The control flap on each wing of a drone turns on one long pin. It is pushed in from the wing's root, and must be drawn out again with pliers to change the flap. 120 a year.

Take the root end of the hinge line as datum. A guide tube with a 2.2 mm bore runs from 9 to 280 mm. Beyond it are brass bushes with a 2.03 mm bore, in three groups round 311, 536 and 761 mm; the last bush ends at 770 mm. On the root side of each group the flap has a funnel, 7 mm wide at its mouth, which leads the pin to the first bush. The winglet closes the line at 793 mm.

In the root's end face a groove, 2.2 mm wide and 18 long, runs forward from the hinge line. The hinge line is swept 16 degrees, so groove and line meet at 106 degrees. There a round pocket, 8 mm across, follows the hinge line in to 9 mm, with room for a bend and for the tips of the pliers. When the wing is fitted, the fuselage covers the groove.

The servo can load the hinge with 44 N. The pin sees wet grass and dew, and it must find each bush without being seen.

Drawn stainless wire, 2 mm thick, runs in the 2.03 mm bushes without machining and doesn't rust in them. Strength isn't the question: 44 N on 3.1 mm² is 14 MPa in shear, even across a single section.

The straight leg is 791 mm long. That passes the last bush by 21 mm and stops 2 mm short of the winglet, so that the hook can always seat fully.

The far end has a 0.5 mm chamfer, which leaves a 1 mm flat. A point that small can enter a 2.03 mm bore from half a millimetre off line. Over the 209 mm between two groups it droops further, by about 0.8 mm: 0.4 by the wire's own weight and as much again by play in the bushes. There the flap's funnel catches it first, and the chamfer takes up what is left; a blind push through the row of bushes needs both.

At the root the wire is bent, to a radius of 3 mm on its axis, into a 14 mm hook at 106 degrees to the long leg. The hook then lies flat in the groove. It stops the wire from turning, gives the pliers a grip, and is trapped by the fuselage once the wing is on, so no clip or glue is needed.

The part in FreeCAD (millimetres):

```python
"""Hinge wire."""

import math
import FreeCAD as App
import Part
from FreeCAD import Vector

SKIN_END = 764
ELEVON_START = 271
HINGE_SWEEP = 16
HINGE_WIRE = 2
WIRE_START_X = 1.3
WIRE_POINT = 0.5
WIRE_HOOK = 14
WIRE_BEND = 3


def sin(a):
    return math.sin(math.radians(a))


def cos(a):
    return math.cos(math.radians(a))


ELEVON_LENGTH = (SKIN_END - ELEVON_START) / cos(HINGE_SWEEP)
WIRE_START = (WIRE_START_X - ELEVON_START) / cos(HINGE_SWEEP)
WIRE_LENGTH = round(ELEVON_LENGTH - WIRE_START) - 2


def make_hinge_wire():
    """Goes in from the root, point first; its hook lies in a groove of the root rib, where the body rib shuts it in"""
    radius = HINGE_WIRE / 2
    turn = 90 - HINGE_SWEEP
    setback = WIRE_BEND * math.tan(math.radians(turn / 2))
    bend_start = Vector(0, 0, setback)
    hook_end = Vector(0, -WIRE_HOOK * cos(HINGE_SWEEP), -WIRE_HOOK * sin(HINGE_SWEEP))
    point_end = Vector(0, 0, WIRE_LENGTH)

    straight = Part.makeCylinder(radius, WIRE_LENGTH - setback, bend_start)
    hook = Part.makeCylinder(radius, WIRE_HOOK - setback, hook_end, Vector(0, cos(HINGE_SWEEP), sin(HINGE_SWEEP)))
    section = Part.Face(Part.Wire(Part.makeCircle(radius, bend_start)))
    bend = section.revolve(Vector(0, -WIRE_BEND, setback), Vector(-1, 0, 0), turn)
    wire = straight.multiFuse([bend, hook]).removeSplitter().Solids[0]

    # the rims of both ends
    rims = [
        e for e in wire.Edges
        if isinstance(e.Curve, Part.Circle)
        and min(e.Curve.Center.distanceToPoint(p) for p in (hook_end, point_end)) < 0.01
    ]
    return wire.makeChamfer(WIRE_POINT, rims)


result = make_hinge_wire()
Part.show(result)
```
